- Ten a year, one per quadcopter: the top of the hub, clamped over four 25 mm square arms, and the base for the electronics.
- From the hub's centre (x sideways, y rearward), the arms lie on the diagonals with M4 bolts at 24 and 104 mm.
- Four speed controllers, each 22 × 55 mm, sit 70 mm out on the x and y axes, long side across the axis. Each has two M3 screws 62 mm apart and sheds its heat here.
- More M3 fixings: power board (±17, ±46); cover posts (±90, ±45); compass posts (±46, 81) and (±46, 115).
- Grommet holes: 13 mm on each arm at 88 mm and at (0, −95); 22 mm at (0, −122) and (0, 120).
- The surrounding six-sided cover is 205.6 mm wide inside and 293 mm long, with ends sloping at 20°.
- Load: 61 N upward on each arm at 438 mm.

This plate is both a structural flange and a heat sink, which points to aluminium. I use 1.5 mm 6061-T6, laser-cut, since it has some forty holes that must agree with their neighbours.

Thrust bends the arms up and presses this plate together. Two arms give 38 N m, which over 26.5 mm between the two hub plates' middles is 1.4 kN. With two 22 mm windows on the midline, 160 mm of width remains: 6 MPa.

The windows save weight, but I keep them out from under the speed controllers, so that each heat plate lies on unbroken metal. All M3 fixings are 4.2 mm holes for self-clinching nuts and standoffs, because 1.5 mm of sheet is too thin to tap. They also let each unit be screwed down from above, when the underside can no longer be reached. The outline is 204 mm wide and clears the cover by 0.8 mm.

The part in FreeCAD (millimetres):

```python
"""Upper plate."""

import FreeCAD as App
import Part
from FreeCAD import Vector
from math import cos, radians, sin, tan

PLATE = 1.5
M4_HOLE = 4.5
CLINCH = {3: (4.2, 6.3, 1.5), 4: (5.4, 7.9, 2)}  # self-clinching nuts: shank, body, height
GROMMET = (10, 13, 16)
WIDE_GROMMET = (18, 22, 27)
HUB_W, HUB_R = 212, 10
HUB_L, NOSE_ANGLE = 300, 20  # from nose to nose
PLATE_INSET = 4
UPPER_WINDOWS = [(0, 38, 22), (0, -38, 22), (38, 0, 22), (-38, 0, 22), (22, 98, 24), (-22, 98, 24), (24, 122, 16), (-24, 122, 16)]
HOUSING_POSTS = [(x, y) for x in (-90, 90) for y in (-45, 45)]  # clamp the band and carry the housing
ARM_ANGLES = {"front left": 225, "front right": 315, "rear right": 45, "rear left": 135}
ARM_BOLTS = (24, 104)
ARM_LEAD_R = 88  # the motor's leads rise from each arm through the upper plate
BOARD_HOLES = [(x, y) for x in (-17, 17) for y in (-46, 46)]
EC5_Y = -122
ESC_R = 70
ESC_SCREW = 31
GPS_Y = 98
GPS_POSTS = [(y, GPS_Y + x) for x, y in BOARD_HOLES]
SONAR_LEAD = [(-44, -110), (0, -95)]  # grommets in the lower and in the upper plate
SIGNAL_Y = 120  # grommets in both hub plates


def on_arm(r, angle):
    return r * cos(radians(angle)), r * sin(radians(angle))


ARM_BOLT_SPOTS = [on_arm(r, a) for a in ARM_ANGLES.values() for r in ARM_BOLTS]
SECTORS = [App.Rotation(Vector(0, 0, 1), a - 45) for a in ARM_ANGLES.values()]
ESC_SCREWS = [tuple(sector.multVec(Vector(ESC_R, s * ESC_SCREW, 0)))[:2] for sector in SECTORS for s in (1, -1)]
ARM_LEADS = [on_arm(ARM_LEAD_R, a) for a in ARM_ANGLES.values()]
UPPER_GROMMETS = [(0, EC5_Y), (0, SIGNAL_Y)]


def hub_plate(inset):
    """The hub's six-sided plan, with a nose at each end."""
    half, nose = HUB_W / 2 - inset, HUB_L / 2 - inset / cos(radians(NOSE_ANGLE))
    corner = nose - half * tan(radians(NOSE_ANGLE))
    points = [(0, -nose), (half, -corner), (half, corner), (0, nose), (-half, corner), (-half, -corner)]
    outline = Part.makePolygon([Vector(x, y, 0) for x, y in points + points[:1]])
    solid = Part.Face(outline).extrude(Vector(0, 0, PLATE))
    upright = [e for e in solid.Edges if e.BoundBox.ZLength > PLATE / 2]
    return solid.makeFillet(max(HUB_R - inset, 2), upright)


def holes(d, *spots):
    return [Part.makeCylinder(d / 2, PLATE + 2, Vector(x, y, -1)) for x, y in spots]


cutters = holes(M4_HOLE, *ARM_BOLT_SPOTS)
cutters += holes(CLINCH[3][0], *GPS_POSTS, *HOUSING_POSTS, *BOARD_HOLES, *ESC_SCREWS)
cutters += holes(GROMMET[1], *ARM_LEADS, SONAR_LEAD[1])
cutters += holes(WIDE_GROMMET[1], *UPPER_GROMMETS)
for x, y, d in UPPER_WINDOWS:
    cutters += holes(d, (x, y))

plate = hub_plate(PLATE_INSET).cut(cutters)

result = plate
Part.show(result)
```
